Base of a lamp tower on a mobile robot that tips easily, so every gram up here counts. 20 a year.

Datum: tower axis; angles from x. It lies on a steel ring 320 mm across and 5 mm thick, and must cover that ring's edge against wiping fluid. Four M5 screws enter the ring at radius 140.

- Four posts at radius 112: M16 hollow ends pass through, with nuts below. Posts and M5 screws are at 12, 102, 192 and 282 degrees.
- Four lamp holders at radius 105, at 57, 147, 237 and 327 degrees: 24 mm tails, each with two M3 screws 42 mm apart, square to the radius.
- Junction box below: two M3 screws 116 mm apart through the axis, at 34.5 degrees.
- M12 switch at radius 137, −4 degrees.
- M4 earth stud on the axis.

A strap may pull the tower sideways with 100 N, 930 mm up.

Low mass points to aluminium: at this size a 3 mm steel plate with its rim would weigh 1.5 kg more. 5052 also spins well, and spinning gives the covering rim in one piece over a simple former, which suits 20 a year.

The dish is 340 mm across with a rim 13 mm high. Inside, the flat reaches a radius of 161 mm before the 6 mm corner begins, so the 320 mm ring seats fully, and the rim hangs 5 mm below it.

At 3 mm thick the plate gives the M3 screws six turns of thread, so holders and junction box need no nuts. Each post has an M5 screw 28 mm outside it on the same radius, which keeps the strap's pull on a short path to the ring.

Holes are drilled in a jig after spinning, since the metal moves as it forms: 16.5 mm for posts, 24.5 for holders, 12.2 for the switch, 5.5 for M5 and 4 for the stud.

The model, in FreeCAD:

```python
"""Lower plate."""

import math
import FreeCAD as App
import Part
from FreeCAD import Vector

SIDES = (-1, 1)
AXES = (0, 90, 180, 270)
DIAGONALS = (45, 135, 225, 315)
CLEAR = {2: 2.2, 3: 3.4, 4: 4.5, 5: 5.5, 6: 6.6, 8: 9, 12: 12.2, 16: 16.5}
STUD_HOLE = 4
TOWER_EARTH = (0, 0)
DISC_D = 340
COLLAR_PCD = 280
DISC_T, DISC_RIM, DISC_R = 3, 13, 6
TOWER_TURN = 12  # posts and lamps stand turned by this from the axes and diagonals
POST_ANGLES, LAMP_ANGLES = [a + TOWER_TURN for a in AXES], [a + TOWER_TURN for a in DIAGONALS]
POST_R = 112
LAMP_R = 105
HOLDER_TAIL = 24
HOLDER_HOLES = 42
HOLDER_HOLE = HOLDER_TAIL + 0.5
JUNCTION_EARS = 116
NIPPLE_D = 16
ARM_R = 137
ARM_ANGLE = -4
ARM_D = 12


def polar(radius, angle):
    return radius * math.cos(math.radians(angle)), radius * math.sin(math.radians(angle))


def turned(x, y, angle):
    point = App.Rotation(Vector(0, 0, 1), angle).multVec(Vector(x, y, 0))
    return point.x, point.y


TOWER_SCREWS = [polar(COLLAR_PCD / 2, a) for a in POST_ANGLES]
POSTS = [polar(POST_R, a) for a in POST_ANGLES]
LAMPS = [polar(LAMP_R, a) for a in LAMP_ANGLES]
HOLDER_SCREWS = [turned(LAMP_R, s * HOLDER_HOLES / 2, a) for a in LAMP_ANGLES for s in SIDES]
JUNCTION_SCREWS = [polar(s * JUNCTION_EARS / 2, (POST_ANGLES[0] + LAMP_ANGLES[0]) / 2) for s in SIDES]
ARM_AT = polar(ARM_R, ARM_ANGLE)


def holes(points, d):
    """Round holes, as cylinders through the disc."""
    return [Part.makeCylinder(d / 2, DISC_T + 2, Vector(x, y, -DISC_T - 1)) for x, y in points]


def dish(t, height, r):
    """A spun dish: its outer face lies on z = 0 and its rim hangs down."""
    outer = DISC_D / 2
    inner = outer - t
    bend = inner - r  # the centre of both bends is at (bend, -r - t)
    c = math.cos(math.radians(45))

    def bend_point(radius):
        return Vector(bend + radius * c, 0, -r - t + radius * c)

    top = Vector(0, 0, 0)
    top_end = Vector(bend, 0, 0)
    outer_start = Vector(outer, 0, -r - t)
    outer_end = Vector(outer, 0, -height)
    inner_end = Vector(inner, 0, -height)
    inner_start = Vector(inner, 0, -r - t)
    under_end = Vector(bend, 0, -t)
    under = Vector(0, 0, -t)
    profile = Part.Wire([
        Part.LineSegment(top, top_end).toShape(),
        Part.Arc(top_end, bend_point(r + t), outer_start).toShape(),
        Part.LineSegment(outer_start, outer_end).toShape(),
        Part.LineSegment(outer_end, inner_end).toShape(),
        Part.LineSegment(inner_end, inner_start).toShape(),
        Part.Arc(inner_start, bend_point(r), under_end).toShape(),
        Part.LineSegment(under_end, under).toShape(),
        Part.LineSegment(under, top).toShape(),
    ])
    return Part.Face(profile).revolve(Vector(0, 0, 0), Vector(0, 0, 1), 360)


def tower_holes():
    return (
        holes(POSTS, CLEAR[NIPPLE_D])
        + holes(LAMPS, HOLDER_HOLE)
        + holes(HOLDER_SCREWS, 3)  # M3
        + holes([TOWER_EARTH], STUD_HOLE)
    )


plate = dish(DISC_T, DISC_RIM, DISC_R)
plate = plate.cut(Part.makeCompound(
    tower_holes()
    + holes(TOWER_SCREWS, CLEAR[5])
    + holes([ARM_AT], CLEAR[ARM_D])
    + holes(JUNCTION_SCREWS, 3)  # M3
))

result = plate
Part.show(result)
```
